A sideboard's top is a 15 mm MDF panel, 1,660 mm wide, that has to look 40 mm thick from the front. This part fills the difference along the front edge.

- Above: the panel. Three 6 × 50 mm dowels stand 12 mm deep in it, 28.5 mm behind its front edge, at the middle and 548.3 mm to either side.
- Below: a rail 15 mm thick, its upper edge 25 mm under the panel. It lies 21 to 36 mm behind the front edge and is located by the same dowels.
- Behind: two uprights begin 36.5 mm back. At each end another strip butts against the rear face.
- Fingertips brush the lower front edge whenever a door or the top drawer is opened.
- The top is finished white as one piece, with no visible joint.
- Yearly need: 3,000.

Making the strip from MDF like the panel lets both be sanded flush and lacquered together, with the glue line under the paint. It is 25 mm thick, to reach 40 mm with the panel, and 1,660 mm long.

A width of 36 mm covers the rail right to its rear face and still clears the uprights by 0.5 mm.

The three dowel holes go straight through. A 50 mm dowel uses 12 mm in the panel and 25 mm here, so 13 mm is left to locate the rail. One row of dowels thus places all three pieces.

The lower edge is rounded by 1 mm along the front and both ends, for the fingers and the lacquer. The upper edges and the lower rear edge stay square, because they close against the panel and the neighbouring strips. Sawing and one router set-up make the piece.

CAD program (FreeCAD, mm):

```python
"""Front strip. The origin is the middle of its underside, 18 mm behind the front edge; the front faces -Y."""

import FreeCAD as App
import Part
from FreeCAD import Vector

WIDTH = 1660
DEPTH = 400
BOARD = 15
TOP_T = 40
FRONT_T, FRONT_PLAY = 18, 2
EDGE_R = 1
FACE_Y = -DEPTH / 2 + FRONT_T + FRONT_PLAY
BAY = (WIDTH - 4 * BOARD) / 3
PITCH = BAY + BOARD
BAY_X = (-PITCH, 0, PITCH)
STRIP_T, STRIP_W = TOP_T - BOARD, 36
STRIP_Y = (STRIP_W - DEPTH) / 2
RAIL_SETBACK = 1
RAIL_Y = FACE_Y + RAIL_SETBACK + BOARD / 2
DOWEL_D = 6

strip = Part.makeBox(WIDTH, STRIP_W, STRIP_T, Vector(-WIDTH / 2, -STRIP_W / 2, 0))

# bottom edges at the front and both ends
bottom_edges = [
    e for e in strip.Edges
    if e.CenterOfMass.z < 0.01 and e.CenterOfMass.y < STRIP_W / 2 - 0.01
]
strip = strip.makeFillet(EDGE_R, bottom_edges)

dowel_holes = [
    Part.makeCylinder(DOWEL_D / 2, STRIP_T + 2, Vector(x, RAIL_Y - STRIP_Y, -1))
    for x in BAY_X
]
strip = strip.cut(dowel_holes)

result = strip
Part.show(result)
```
